- Joins a robot's screen housing to its tilt shaft, and carries the head's computer.
- Datum in mm: centre of the screen housing; x sideways, y up, z back from the glass.
- Housing: four bosses end at z 20, at x ±76, y ±44, for 2.9 mm screws.
- Tilt hubs: feet at z 22, 10 wide and 25 high, each with two M3 threads at x ±63, y −30.5 and −13.5.
- Computer: four M3 points at x ±44, y 14 and 46. It sheds heat forward through two pads, 24 × 30, at x ±28. A plug enters from the front within x ±14, y 23 to 53.
- Microphone bar: 104 × 9, centred at y 66.
- Cable clip: M4 at x 10.5, y 14.5.
- The neck and its surround need x ±57 free below y 5.
- The housing's rear cover has four screw wells, 12.2 across, that come forward to z 20 at x ±100, y −52 and at x ±92, y 60. The bracket must clear them.
- Load: 50 N on the housing's edge at y 96.
- 2,000 a year.

Every neighbour meets the bracket at z 20 or z 22, so it can be one flat plate 2 mm thick. It is laser-cut from aluminium 5052-H32 and needs no bends. Aluminium also spreads the computer's heat.

The neck takes the middle of the lower half, which leaves two legs, each 30.5 mm wide, beside a notch. They carry the load. 50 N at the top edge puts 80 N on the upper pair of bosses, 53.5 mm above the hubs' feet. That is 4.3 N m on two legs, or about 105 MPa on average, against roughly 190 MPa yield. The hubs' feet hold only 10 mm of each leg's width, so the stress peaks beside them, and that needs a test.

The upper edge runs to y 71, so the microphone bar lies fully on metal. A 28 × 30 mm window lets the head cable be plugged in from the front after the computer is mounted. Holes for pressed-in standoffs and a nut take the computer and the cable clip.

The model, in FreeCAD:

```python
"""Screen bracket."""

import FreeCAD as App
import Part
from FreeCAD import Vector

SIDES = (1, -1)
CLEAR = {2: 2.4, 2.5: 2.9, 2.9: 3.4, 3: 3.4, 3.5: 4, 4: 4.5, 5: 5.5}
CLINCH_HOLE = {3: 4.2, 4: 5.4, 5: 6.4}
STANDOFF_HOLE = 4.2
HUB_X = 58
HUB_T = 10
HUB_PITCH = 17
HEAD_PIVOT = -22, 42
NOTCH_TOP = 2.5
BRACKET_Z, BRACKET_T = 20, 2
BRACKET_SCREWS = [(s * x, y) for x, y in ((76, -44), (76, 44)) for s in SIDES]
MIC_Y = 66
COMPUTER_Y = 30
COMPUTER_HOLES = (88, 32)
PLUG_WINDOW = 28, 23, 53  # in the bracket, under the head cable's socket: width, from y, to y
HEAD_CLIP_Y = 14.5
P_CLIP_SCREW = 10.5
HUB_SCREWS = [(s * (HUB_X + HUB_T / 2), HEAD_PIVOT[0] + k * HUB_PITCH / 2) for s in SIDES for k in SIDES]
COMPUTER_SCREWS = [(a * COMPUTER_HOLES[0] / 2, COMPUTER_Y + b * COMPUTER_HOLES[1] / 2) for a in SIDES for b in SIDES]
HEAD_CLIP = (P_CLIP_SCREW, HEAD_CLIP_Y)


def round_corners(shape, radius):
    """Fillet the upright edges of a plate."""
    return shape.makeFillet(radius, [e for e in shape.Edges if e.BoundBox.ZLength > BRACKET_T / 2])


x, inner, low, high, top = BRACKET_SCREWS[0][0] + 12, HUB_X - 0.5, BRACKET_SCREWS[0][1] - 8, BRACKET_SCREWS[2][1] + 8, MIC_Y + 5
half = [(inner, NOTCH_TOP + 5), (inner, low), (x, low), (x, high), (inner, top)]
outline = half + [(-u, v) for u, v in half[::-1]]
profile = Part.makePolygon([Vector(u, v, BRACKET_Z) for u, v in outline + outline[:1]])
plate = round_corners(Part.Face(profile).extrude(Vector(0, 0, BRACKET_T)), 2)

cutters = []
for places, d in ((BRACKET_SCREWS + HUB_SCREWS, CLEAR[3]), (COMPUTER_SCREWS, STANDOFF_HOLE), ([HEAD_CLIP], CLINCH_HOLE[4])):
    for u, v in places:
        cutters.append(Part.makeCylinder(d / 2, BRACKET_T + 2, Vector(u, v, BRACKET_Z - 1)))
window = Part.makeBox(PLUG_WINDOW[0], PLUG_WINDOW[2] - PLUG_WINDOW[1], BRACKET_T + 2,
                      Vector(-PLUG_WINDOW[0] / 2, PLUG_WINDOW[1], BRACKET_Z - 1))
cutters.append(round_corners(window, 2))

result = plate.cut(cutters)
Part.show(result)
```
